We need the joint between a lifting tool's upright tube and the wrist it hangs from. The wrist ends in a flange 100 mm across with four M8 threads on an 82 circle and a central spigot of 39.95, which stands 4 out of an 8 mm disc clamped in the same joint; the M8 socket screws come from below, with heads 13 across. The tube under it is 60.3 x 4, on the same axis. Tool and load weigh 940 N, the load hangs up to 72 off the axis, and a hand may push with 200 N about 200 below the joint. Indoor use, 40 machines a year with one each.

The load moment is 736 × 0.072 = 53 N m and the hand's is 40 N m. Together with the weight, and along a diagonal of the screws, they pull the worst screw with 93 / 0.082 + 940 / 4 = 1.37 kN.

A flat disc does the job, laser-cut from S235 and welded to the tube. It is 100 mm across, like the wrist's flange, and 10 thick. The screw stands 10.9 mm outside the tube, so a 25 mm strip of plate bends with 14.9 N m / 417 mm³ = 36 MPa.

The 40.3 mm centre hole finds the spigot and centres the tool, while four 9 mm holes leave the screws free. Their heads end 2.5 mm inside the rim and about 1.5 mm outside a 2.8 mm weld fillet at the tube.

CAD program (CadQuery, mm):

```python
"""Stem flange."""

import cadquery as cq

CLEAR = {3: 3.4, 4: 4.5, 5: 5.5, 6: 6.6, 8: 9, 10: 11, 12: 13.5, 16: 17.5}
PILOT_D, PILOT_PLAY = 40, 0.3  # spigots in cut holes
FLANGE_D = 100
STEM_FLANGE_T = 10
STEM_PCD = 82


def make_stem_flange():
    return (
        cq.Workplane("XY")
        .circle(FLANGE_D / 2)
        .circle((PILOT_D + PILOT_PLAY) / 2)
        .polarArray(STEM_PCD / 2, 45, 360, 4)
        .circle(CLEAR[8] / 2)
        .extrude(STEM_FLANGE_T)
    )


result = make_stem_flange()
```
